Pet hair winds round a robot vacuum's brush roller, so owners take this frame off every week, by hand, to get the roller out. It keeps the roller and its loose bearing in place. x is from the roller's axis to the rear, y from the robot's centre, z from the floor, in mm.

- Roller: 38 across, y -68.5 to 81, touching the floor.
- The housing's underside is at z 7. It has four ledges, 12 long, at y ±44, that reach out to x ±23.8, with their tops at z 17. Its end walls have their inner faces at y -74.5 and 83.1.
- The housing hangs on a hinge at x -35.5, and floats: the roller can rise by 3.7 and takes housing and frame with it.
- The loose bearing's foot, 14 wide, must be held up at z 7, y 81.4 to 82.7.
- Chassis opening: x ±26.2, y -90.9 to 89.5.
- A rubber lip, 1 thick and 149.5 long, is glued on upright behind the roller, from z 0.5 to 5.
- Ramps ahead of the opening lift it over sills; their lowest point is z 4.4.

Weekly removal by hand means snaps, and ABS gives both a stiff frame and springy hooks in one moulding.

The frame is a 2 mm plate from z 5 to 7, so the plate stays above the ramps' lowest point. Its front lower edge is chamfered by 1.2 mm, to ride up on what the ramps miss. The opening for the roller has no bars for hair to wind on. Beyond its right end the plate carries the bearing's foot.

Four hooks stand up outside the ledges and catch 0.6 mm over them. With a root of 1.5 mm and 10 mm of length, snapping strains them by 3 × 1.5 × 0.6 / (2 × 10²) = 1.4%, which ABS takes. The front barbs are square and stay put; the rear ones slope, and let go when the rear edge is pulled. The hooks could slide along the ledges, so four tabs on the plate, 2 mm high, stand inside the housing's end walls with 0.2 mm of play.

Windows under the barbs let core pins form them, so the mould needs no slides. A rib behind the opening backs the rubber lip down to z 2.5, which is lower than the ramps. But the roller gets onto a sill first and lifts the housing: 3.7 mm at the roller is 3.7 × (35.5 + 17.5) / 35.5 = 5.5 mm at the rib, which then passes at z 8.

CAD program (CadQuery, mm):

```python
"""Roller guard. Here x runs from the robot's centre, so the roller's axis is at x -15."""

import cadquery as cq

LEFT, RIGHT = -1, 1
SIDES = (LEFT, RIGHT)
WALL = 1.8
DRAFT = 1.0
ROLLER_X = -15
ROLLER_Y0 = -68.5
ROLLER_Y1 = 81
DECK_IN_R, DECK_BOTTOM, DECK_PARTING, DECK_Y0, DECK_Y1 = 19.8, 7, 15, -76.4, 85
GUARD_HOOKS = (-44, 44)


def block(x0, x1, y0, y1, z0, z1):
    return cq.Workplane("XY", origin=(x0, y0, z0)).box(x1 - x0, y1 - y0, z1 - z0, centered=False)


def guard_windows():
    edge = DECK_IN_R + WALL + 2.4
    centres = [(ROLLER_X + side * (edge - 0.8), y) for y in GUARD_HOOKS for side in SIDES]
    return cq.Workplane("XY").pushPoints(centres).rect(1.6, 10.4).extrude(DECK_BOTTOM)


def guard_barb(side):
    """The front barbs are square; the rear ones have a ramp, and let go when the guard's rear edge is pulled."""
    edge, catch, ramp = DECK_IN_R + WALL + 2.4, DECK_PARTING + 2.05, 0.7 if side > 0 else 0
    return [(edge - 0.8, catch + ramp * 0.85), (edge - 0.11, catch - ramp * 0.15)]


def make_roller_guard():
    edge, catch = DECK_IN_R + WALL + 2.4, DECK_PARTING + 2.05
    guard = (
        block(ROLLER_X - edge - 1.5, ROLLER_X + edge + 1.5, DECK_Y0 + 0.2, DECK_Y1 + 3.6, DECK_BOTTOM - 2, DECK_BOTTOM)
        .edges("|Z").fillet(2)
        .edges("<Z").chamfer(1.2)
    )
    opening = block(ROLLER_X - 15.6, ROLLER_X + 15.6, ROLLER_Y0 - 0.8, ROLLER_Y1 + 0.4, 0, DECK_BOTTOM).edges("|Z").fillet(1)
    guard = guard.cut(opening).cut(guard_windows())

    for side in SIDES:
        hook = [(edge, DECK_BOTTOM - 1), (edge + 1.5, DECK_BOTTOM - 1), (edge + 1.2, catch + 3), (edge + 0.3, catch + 3), (edge - 0.8, catch + 1), *guard_barb(side)]
        for y in GUARD_HOOKS:
            drafted = (
                cq.Workplane("XY", origin=(ROLLER_X, y, DECK_BOTTOM - 1))
                .rect(90, 10)
                .extrude(25 - (DECK_BOTTOM - 1), taper=DRAFT)
            )
            guard = guard.union(
                cq.Workplane("XZ", origin=(0, y, 0))
                .polyline([(ROLLER_X + side * x, z) for x, z in hook])
                .close()
                .extrude(6, both=True)
                .intersect(drafted)
            )

    posts = (
        cq.Workplane("XY", origin=(0, 0, DECK_BOTTOM))
        .pushPoints([(ROLLER_X + side * 17.5, y) for side in SIDES for y in (DECK_Y0 + 2.8, DECK_Y1 - 2.8)])
        .rect(3, 1.4)
        .extrude(2)
    )
    rib = block(ROLLER_X + 17.5, ROLLER_X + 19.3, ROLLER_Y0, ROLLER_Y1, 2.5, DECK_BOTTOM - 2)
    return guard.union(posts).union(rib)


result = make_roller_guard()
```
